Design a robot joint's output member, carrying the driven arm and three planet gears in a 40 x 5 mm crossed-roller bearing. Back from the output face, the bearing lies at 2.8 to 7.8 mm, clamped by an M39 x 0.5 nut in front, with a 45 mm clear bore just behind it; the planets (16 mm diameter, 7 wide, 0.2 mm washers each side) lie at 9.45 to 16.45 mm on 4 mm pins at 14.25 mm radius, between a 14.5 mm sun and 42.7 mm ring-gear tips, and a plate at 16.7 mm holds the pins' rear ends by M2 screws at 12 mm radius and 2.5 mm dowels at 16.5; a 6.03 mm tube ends 4 mm behind the face. The arm brings 30 N m, 5,100 N axially, a 20 x 3 mm spigot, and on a 28 mm circle six M4 screws and, midway between them, two 3 mm dowels 120 degrees apart; 1,500 a year.

One piece does both jobs, so the planets' torque reaches the arm without a joint. It is 7075-T6, turned so that bearing seat, thread, pilot and tube seat share one chucking, then milled and anodised.

Three pockets of 9.5 mm radius clear the planets, of 8 mm radius, by 1.5 mm. The posts left between them are about 8 mm wide at the M2 screws. Each pin carries 30/(3 x 0.01425) = 702 N and sits 4.8 mm deep in the floor.

The bearing seat is 39.98 mm, leaving room to grow when warm. Behind it a 42.5 mm shoulder, 1.4 mm thick, takes the axial load at 5,100/(π x 40 x 1.4) = 29 MPa, with a 0.2 mm root radius. The pin holes and M4 holes overlap in depth, so the screws stand 30 degrees to either side of each pin, and the arm's dowels stand over posts.

CAD program (FreeCAD, mm):

```python
"""Output flange. Output face and second carrier in one: three posts stand between the planets.

The solid's z = 0 is the posts' rear face, and its output face looks to +Z at z = 16.7.
Stations (_Z) are heights over the joint's rear face, which lies LENGTH behind the output face.
"""

import math
import FreeCAD as App
import Part
from FreeCAD import Vector

LENGTH = 59.5
LEAD_IN = 0.3
EDGE = 0.2
SLIP = 0.02  # comes off a pilot's diameter
LIGHT_PRESS = 0.02
THREADS = {1.6: (0.35, 1.25, 1.8), 2: (0.4, 1.6, 2.2), 2.5: (0.45, 2.05, 2.7), 4: (0.7, 3.3, 4.5)}
DRILL_POINT = 140
REAM_RUN = 0.7  # drilled on under a blind reamed hole
MAIN_BORE = 40
MAIN_W = 5
MAIN_Z = 51.7
MAIN_TOP_Z = MAIN_Z + MAIN_W
MAIN_JOURNAL = MAIN_BORE - SLIP
NUT_THREAD = 39
NUT_RELIEF_D, NUT_RELIEF_W = NUT_THREAD - 0.8, 1
SHOULDER_D, SHOULDER_T, SHOULDER_ROOT_R = 42.5, 1.4, 0.2
FLANGE_Z = MAIN_Z - SHOULDER_T
OUT_HOLES, OUT_R, OUT_THREAD, OUT_START = 6, 14, (4, 5.8), 30
OUT_DOWEL_D, OUT_DOWEL_DEPTH, OUT_DOWEL_ANGLES = 3, 4, (60, 180)
PILOT_D, PILOT_DEPTH = 20, 4
MODULE = 0.5
RING_TEETH, PLANETS = 87, 3
PLANET2_TEETH = 30
PLANET2_W = 7
ORBIT2_R = MODULE * (RING_TEETH - PLANET2_TEETH) / 2
PIN_D = 4
PIN2_L = 13.8
WASHER_T = 0.2
END_PLAY = 0.1
PLANET_FLOAT = WASHER_T + END_PLAY / 2
POST_D, POST_BORE, POCKET_R, POST_START = 39, 16, 9.5, 60
POST_Z = FLANGE_Z - PLANET2_W - 2 * PLANET_FLOAT
POST_SCREW_R, POST_THREAD, POST_DOWEL_R = 12, (2, 5.2), 16.5
DOWEL_D, DOWEL_L = 2.5, 6
PIN2_SEAT_D, DOWEL_SEAT_D = (d - LIGHT_PRESS for d in (PIN_D, DOWEL_D))  # undersize dowel reamers, run through carrier plate and flange together
PLATE_T = 1.5
PLATE_Z = POST_Z - PLATE_T
PIN2_DEPTH = PLATE_Z + PIN2_L - FLANGE_Z
TUBE_BEARING = (6, 10, 3)
TUBE_END_D = TUBE_BEARING[0]
TUBE_TOP_Z = LENGTH - PILOT_DEPTH


def polar(radius, angle):
    return radius * math.cos(math.radians(angle)), radius * math.sin(math.radians(angle))


def spaced(count, start=0):
    return [start + k * 360 / count for k in range(count)]


FLANGE = [
    (POST_BORE, POST_Z, EDGE), (POST_D, POST_Z, EDGE), (POST_D, FLANGE_Z), (SHOULDER_D, FLANGE_Z), (SHOULDER_D, MAIN_Z),
    (MAIN_JOURNAL, MAIN_Z, -SHOULDER_ROOT_R), (MAIN_JOURNAL, MAIN_TOP_Z - 0.1, 0.5), (NUT_RELIEF_D, MAIN_TOP_Z - 0.1), (NUT_RELIEF_D, MAIN_TOP_Z - 0.1 + NUT_RELIEF_W),
    (NUT_THREAD, MAIN_TOP_Z - 0.1 + NUT_RELIEF_W), (NUT_THREAD, LENGTH, 0.4), (PILOT_D, LENGTH, LEAD_IN), (PILOT_D, TUBE_TOP_Z),
    (TUBE_END_D, TUBE_TOP_Z), (TUBE_END_D, FLANGE_Z, LEAD_IN), (POST_BORE, FLANGE_Z)]


def section(corners):
    """Half section of a turned piece, on the XZ plane.

    A corner's third number is its chamfer or, if negative, its fillet radius; such corners are square.
    """
    origin = min(corner[1] for corner in corners)
    points = [Vector(corner[0] / 2, 0, corner[1] - origin) for corner in corners]
    ends = []
    for k, corner in enumerate(corners):
        size = abs(corner[2]) if len(corner) == 3 else 0
        back = (points[k - 1] - points[k]).normalize() * size
        ahead = (points[(k + 1) % len(points)] - points[k]).normalize() * size
        ends.append((points[k] + back, points[k] + ahead))
    edges = []
    for k, corner in enumerate(corners):
        start, end = ends[k]
        edges.append(Part.LineSegment(ends[k - 1][1], start).toShape())
        if len(corner) == 3 and corner[2] > 0:
            edges.append(Part.LineSegment(start, end).toShape())
        elif len(corner) == 3:
            middle = points[k] + (start + end - points[k] * 2) * (1 - math.sqrt(0.5))
            edges.append(Part.Arc(start, middle, end).toShape())
    return Part.Face(Part.Wire(edges))


def drill_depth(size, depth):
    """Full-diameter depth of the tapping drill under a blind thread."""
    return depth + 1.8 * THREADS[size][0]


def blind_hole(d, depth, thread=0, thread_depth=0):
    """What a drill, and a tap after it, take out below z = 0."""
    point = d / 2 / math.tan(math.radians(DRILL_POINT / 2))
    mouth = [(d / 2, -thread_depth), (thread / 2, -thread_depth), (thread / 2, 0)] if thread else [(d / 2, -EDGE), (d / 2 + EDGE, 0)]
    outline = [(0, 0), (0, -depth - point), (d / 2, -depth), *mouth, (0, 0)]
    profile = Part.Face(Part.makePolygon([Vector(x, 0, z) for x, z in outline]))
    return profile.revolve(Vector(0, 0, 0), Vector(0, 0, 1), 360)


def tapped_hole(size, depth):
    return blind_hole(THREADS[size][1], drill_depth(size, depth), size, depth)


def rear(z, radius, angles):
    """Places on a face that looks rearward."""
    return [App.Placement(Vector(*polar(radius, angle), z), App.Rotation(Vector(1, 0, 0), 180)) for angle in angles]


def front(z, radius, angles):
    return [App.Placement(Vector(*polar(radius, angle), z), App.Rotation()) for angle in angles]


floor, height = FLANGE_Z - POST_Z, LENGTH - POST_Z
flange = section(FLANGE).revolve(Vector(0, 0, 0), Vector(0, 0, 1), 360)

pocket = Part.makeCylinder(POCKET_R, floor, Vector(ORBIT2_R, 0, 0))
for angle in spaced(PLANETS):
    flange = flange.cut(pocket.rotated(Vector(0, 0, 0), Vector(0, 0, 1), angle))
flange = flange.removeSplitter()

for hole, places in (
        (blind_hole(PIN2_SEAT_D, PIN2_DEPTH + REAM_RUN), rear(floor, ORBIT2_R, spaced(PLANETS))),
        (blind_hole(DOWEL_SEAT_D, DOWEL_L - PLATE_T + REAM_RUN), rear(0, POST_DOWEL_R, spaced(PLANETS, POST_START))),
        (tapped_hole(*POST_THREAD), rear(0, POST_SCREW_R, spaced(PLANETS, POST_START))),
        (tapped_hole(*OUT_THREAD), front(height, OUT_R, spaced(OUT_HOLES, OUT_START))),
        (blind_hole(OUT_DOWEL_D, OUT_DOWEL_DEPTH + REAM_RUN), front(height, OUT_R, OUT_DOWEL_ANGLES))):
    flange = flange.cut([hole.transformed(place.toMatrix()) for place in places])

result = flange.removeSplitter()
Part.show(result)
```
